Inside a satellite, upright panels carry boxes of electronics and need bracing sideways against the deck. Design the member between two ready-made end fittings.

- The fittings' eyes stand 360 mm apart, on a line that rises at 30 degrees.
- Each fitting has a 22 mm shoulder, 40 mm from its eye, and beyond it a plug 16.9 mm across and 20 mm long.
- Load: 500 N, push or pull, during launch. No side load.
- The eyes are free to turn, so the member must not buckle.
- Vacuum; keep it light.

Number a year: 2.

Two eyes at 360 mm, less 40 mm at each end, leave 280 mm between the shoulders. A tube fills that, sawn square from 6061 stock and painted.

The plugs ask for a 17 mm bore, with 0.1 mm for glue. I take 20 mm tube with a 1.5 mm wall, which stays within the 22 mm shoulders. It is far stronger than needed: 500 N is 6 MPa in 87 mm², and with pinned ends it would buckle at about 20 kN. A thinner wall would save little, since the piece weighs only 66 g.

The joint matters more. Each plug offers about 1,000 mm² of glue, so 500 N is 0.5 MPa in shear. No rivets are needed. The bore of stock tube can come out 0.2 mm tight, which would stop the plugs, so both ends are reamed to 17 mm, 22 mm deep.

One 2 mm hole through the wall at mid-length vents the tube, and is kept clear of paint. Without it, the tube is sealed once both ends are plugged and glued: air is forced out through the wet glue as the second plug goes in, and what stays inside pushes on each plug with 23 N in vacuum. The glue would bear that, but a closed space has no place in a satellite. At the hole's edge the stress triples, but stays under 20 MPa, which is little for 6061.

The part in build123d (millimetres):

```python
"""Short strut."""

from build123d import *

SHORT_STRUT = (280, 575)
STRUT_D = 20
STRUT_WALL = 1.5
STRUT_VENT = 2
UP = (Align.CENTER, Align.CENTER, Align.MIN)
DOWN = (Align.CENTER, Align.CENTER, Align.MAX)


def level(z):
    return Plane.XY.offset(z)


def drill(plane, points, d, depth):
    """Holes from the plane inward, in the piece that is being built."""
    with Locations(plane), Locations(*points):
        Cylinder(d / 2, depth, align=DOWN, mode=Mode.SUBTRACT)


outer = STRUT_D
inner = STRUT_D - 2 * STRUT_WALL
height = SHORT_STRUT[0]

with BuildPart() as part:
    Cylinder(outer / 2, height, align=UP)
    drill(level(height), [(0, 0)], inner, height)
    drill(Plane.YZ.offset(outer), [(0, height / 2)], STRUT_VENT, outer)  # vent, through one wall

result = part.part
```
